The removable front panel of an equipment cabinet is held shut at its top by two lever latches. Each latch swings a steel hook up behind a fixed catch, which is the part wanted here.

The catch hangs from the underside of a polypropylene deck. Measure from that underside and from the deck's front edge:

- The hook bears on the catch's rear face, 26 mm behind the edge. It can be reset by 2 mm either way.
- The hook is 14 mm wide, and its tip stops 1.5 mm below the deck.
- Its middle is 176 mm from the cabinet's middle, and the panel can shift 1 mm sideways.
- A cheek plate stands 33 mm outboard of the hook's middle.

Take the panel's whole weight of 4 kg as a forward pull, 20 N on each catch. The place is dry. 300 pieces a year, positioned by hand.

With only 20 N to hold, the catch can be a plain block of the deck's own plastic. It is sawn from polypropylene strip and hot-gas welded to the deck, so no screw comes through the deck's top. The weld beads run along its front and both ends only; the rear edge stays free of weld, because a bead there would stand in the way of the hook's tip.

It is 6 mm high. The hook's tip stops 1.5 mm below the deck, so 4.5 mm of hook stand behind the block.

From front to back it measures 10 mm. Even with the pull at its lower edge, and with only the two end beads counted, each 10 mm long and 2 mm thick, the stress at the weld is 20 N × 6 mm / (2 × 2 × 10² / 6) = 1.8 MPa. Polypropylene yields at about 30 MPa.

The length of 40 mm leaves 13 mm on each side of the hook. The panel's play uses 1 mm of that; the rest allows for a block placed by hand, and the cheek plate is still 13 mm away. Errors from front to back are taken up by resetting the hook, so the block needs no adjustment of its own.

CAD program (OpenSCAD, mm):

```openscad
// Latch keeper. z = 0 is its free lower face; its top, at z = 6, is welded to the deck's underside.
// The origin is in the middle of its length and depth.

$fn = 96;

PP = 10;
PP_THIN = 6;
length = 40;

translate([-length / 2, -PP / 2, 0])
    cube([length, PP, PP_THIN]);
```
